Whatever touches the user's face on our pocket monocular should be soft, and this is the part that does. It goes on the rear of a metal focus ring and turns with it.

From the rear end of the ring's ribs, which are 18.3 mm across, z toward the eye: a hub of 16.5 mm to z 4, with three screw holes to hide, then a lip of 17.3 mm to z 5, bevelled at the back. A lens cell 11.95 mm across sticks out of the ring to z 6.5. The eye sees the whole picture with its pupil at about z 13, so leave room for lashes.

The part must come on by hand without glue and stay on through twisting and pocket wear, from -10 to 50 °C, with skin oil and sun. We need 50,000 a year.

Soft, weatherproof and stretchable points to EPDM rubber, compression-moulded. The cup snaps on: its bore is 16 mm on the 16.5 mm hub, a 3% stretch that grips and hides the screw holes, and a groove takes the 17.3 mm lip. That undercut is only 0.65 mm deep, so the cup strips off the mould's core.

A web 1.5 mm thick covers the ring's rear face and ends at z 6.5, level with the lens cell. Its 12.2 mm hole just clears the cell.

The rim goes on to z 7.6, so rubber meets the brow 1.1 mm before any metal. That leaves about 5.4 mm to the pupil for lashes. A taller rim would eat into it.

Outside, the wall curves from 19.1 mm at the base through an 18.8 mm waist to a 19.6 mm rim. The rim's edges are rounded for the skin.

CAD program (FreeCAD, mm):

```python
"""Eyecup."""

import FreeCAD as App
import Part
from FreeCAD import Vector

HUB_D = 16.5
HUB_L = 4
BEAD_D = 17.3
BEAD_L = 1
CUP_BASE_D, CUP_WAIST_D, CUP_RIM_D, CUP_L, CUP_WAIST_AT, CUP_RIM_T = 19.1, 18.8, 19.6, 7.6, 3, 0.9
CUP_HOLE, CUP_WEB, CUP_GRIP = 12.2, 1.5, 0.5

hub, bead, top = (HUB_D - CUP_GRIP) / 2, BEAD_D / 2, HUB_L + BEAD_L
base = Vector(CUP_BASE_D / 2, 0, 0)
waist = Vector(CUP_WAIST_D / 2, 0, CUP_WAIST_AT)
rim = Vector(CUP_RIM_D / 2, 0, CUP_L)

outside = Part.Arc(base, waist, rim).toShape()
inside = Part.makePolygon([
    rim,
    Vector(CUP_RIM_D / 2 - CUP_RIM_T, 0, CUP_L),
    Vector(bead - CUP_RIM_T, 0, top + CUP_WEB),
    Vector(CUP_HOLE / 2, 0, top + CUP_WEB),
    Vector(CUP_HOLE / 2, 0, top),
    Vector(bead, 0, top),
    Vector(bead, 0, HUB_L),
    Vector(hub, 0, HUB_L),
    Vector(hub, 0, 0),
    base,
])
profile = Part.Face(Part.Wire([outside] + inside.Edges))
cup = profile.revolve(Vector(0, 0, 0), Vector(0, 0, 1), 360)

rim_face = max(cup.Faces, key=lambda f: f.CenterOfMass.z)
cup = cup.makeFillet(CUP_RIM_T / 3, rim_face.Edges)

result = cup
Part.show(result)
```
